A coating head rides on one rail block inside an upright channel and only rests on a yoke, which the ball nut carries 40 mm below the block's middle; this part, 60 a year, joins block and head. Forward from the block's face, which has M5 threads 38 mm apart across and 30 mm along, the 12 mm ball screw stands at 15 mm; the channel's walls, 54 mm apart inside and 66 mm over all, end at 38 mm, flush with a fixed cover strip, 40 x 1.5 mm, between them; the head's seat is at 48 mm, with M5 screws 31 mm to either side, 23 mm below and 11 mm above the block's middle. The nut, 24 mm across, rises 16 mm past the yoke's top and must drop away freely if the head lands, and a sheet driven into the die pushes forward with up to 2050 N, the table drive's peak, 163 mm below the block's middle. A shoulder screw, 5 mm across with an M4 thread 8 mm long, hangs from this part through the yoke, 28 mm forward of the block's face and 21.5 mm to the left as seen from the front; it keeps the yoke from turning and ends its drop at 16 mm. On top, two rubber buffers with M4 x 6 studs, 15 mm forward and 18 mm to either side, meet the ball screw's upper support.

The slide has to get from inside the channel to the front, past a strip that stays still. So the strip runs through it. A body 52 mm wide fits between the walls with 1 mm to spare each side, and a bridge 78 mm wide passes 1 mm in front of them. Between the two is a slot, 44 x 8 mm, for the strip.

It is milled from aluminium 6061. The slot is cut from both ends, so an 8 mm cutter need reach only 40 mm of the 80 mm length.

Beside the slot, two 4 mm cheeks hold the bridge. Less the screw holes that nick them they have about 8300 mm³ against bending, so the 2050 N give 2050 x 163 / 8300 = 40 MPa, a sixth of the yield strength of 6061-T6.

The underside is flat and simply sits on the yoke. A 25 mm pocket, 17 mm deep, clears the nut, and a 15 mm bore the screw. The block's screws are sunk 26 mm, behind the strip, so they go in before it. The head's threads are in the bridge's wings, outside the body.

The part in CadQuery (millimetres):

```python
"""Lift slide. x runs forward from the channel's back, so the block's face lies on x = 32; z = 0 is the block's middle."""

import cadquery as cq


def both(*sizes):
    """Each size to either side of the middle."""
    return sorted(side * size for size in sizes for side in (-1, 1))


PITCH = {3: 0.5, 4: 0.7, 5: 0.8, 6: 1, 8: 1.25}
CLEARANCE = {3: 3.4, 4: 4.5, 5: 5.5, 6: 6.6, 8: 9}
COUNTERBORE = {3: 6.5, 4: 8, 5: 9.5, 6: 11}
SHOULDER = {4: (5, 8, 9, 4)}  # shoulder screw: shoulder, length of the thread, head across and high
BLOCK = {"mini 9": (10, 2, 20, 28.9, 18.9, 3, 3), "mini 15": (16, 4, 32, 42.1, 26.7, 3, 4), "15": (24, 4.3, 47, 61.4, 39.4, 5, 8.9)}
BLOCK_HOLES = {"mini 9": (10, 15), "mini 15": (20, 25), "15": (30, 38)}  # along, across
BUFFER_STUD = 6
NUT_FLANGE_T = 10
LIFT_DEPTH = 70
LIFT_FLOOR = 8
LIFT_INSIDE = 54
LIFT_AXIS = 47
LIFT_SCREW_D = 12
LIFT_NUT = (24, 40, 40, 30, 32, 4)
SLIDE_L = 80
SLIDE_FACE = 80
SLIDE_W = 78
SLIDE_BACK = LIFT_FLOOR + BLOCK["15"][0]
SLIDE_SCREWS = both(31), (-23, 11)  # from the slide's middle
YOKE_T = 14
FLOAT_PIN_AT = (60, -21.5)
SLIDE_BUFFER_Y = both(18)
STRIP_W = 40
STRIP_SLOT, STRIP_SLOT_X = (8, STRIP_W + 4), LIFT_DEPTH - 2
SLIDE_BRIDGE, SLIDE_BODY_W = LIFT_DEPTH + 1, LIFT_INSIDE - 2


def tap(m, engaged):
    """Blind tapped hole, down from the origin, for a screw that goes in so far: the thread runs on 1.5 pitches, the drill 2 more."""
    core, thread = (m - PITCH[m]) / 2, engaged + 1.5 * PITCH[m]
    deep = thread + 2 * PITCH[m]
    return (
        cq.Workplane("XZ")
        .polyline([(0, 0), (m / 2, 0), (m / 2, -thread), (core, -thread), (core, -deep), (0, -deep - 0.6 * core)])
        .close()
        .revolve(360, (0, 0), (0, 1))
    )


# The cover strip runs through the slider, behind its face.
strip_slot = (
    cq.Workplane("XY", origin=(STRIP_SLOT_X, 0, 0))
    .slot2D(STRIP_SLOT[1], STRIP_SLOT[0], 90)
    .extrude(SLIDE_L / 2, both=True)
)
bridge = cq.Workplane("XY", origin=(SLIDE_BRIDGE, 0, 0)).box(
    SLIDE_FACE - SLIDE_BRIDGE, SLIDE_W, SLIDE_L, centered=(False, True, True)
)
slide = (
    cq.Workplane("XY", origin=(SLIDE_BACK, 0, 0))
    .box(SLIDE_FACE - SLIDE_BACK, SLIDE_BODY_W, SLIDE_L, centered=(False, True, True))
    .union(bridge)
    .cut(strip_slot)
)

# Lift screw and its nut, from below
slide = slide.copyWorkplane(cq.Workplane("YX", origin=(LIFT_AXIS, 0, -SLIDE_L / 2))).cboreHole(
    LIFT_SCREW_D + 3, LIFT_NUT[0] + 1, LIFT_NUT[1] - NUT_FLANGE_T - YOKE_T + 1
)
slide = slide.cut(
    tap(4, SHOULDER[4][1]).rotate((0, 0, 0), (1, 0, 0), 180).translate((*FLOAT_PIN_AT, -SLIDE_L / 2))
)

# Screws in the face
along, across = BLOCK_HOLES["15"]
face = cq.Workplane("YZ", origin=(SLIDE_FACE, 0, 0))
slide = (
    slide.copyWorkplane(face)
    .rarray(across, along, 2, 2)
    .cboreHole(CLEARANCE[5], COUNTERBORE[5], SLIDE_FACE - SLIDE_BACK - 22)
    .copyWorkplane(face)
    .pushPoints([(y, z) for y in SLIDE_SCREWS[0] for z in SLIDE_SCREWS[1]])
    .hole(5)  # M5
)

# Buffers on top
for y in SLIDE_BUFFER_Y:
    slide = slide.cut(tap(4, BUFFER_STUD).translate((LIFT_AXIS, y, SLIDE_L / 2)))

result = slide
```
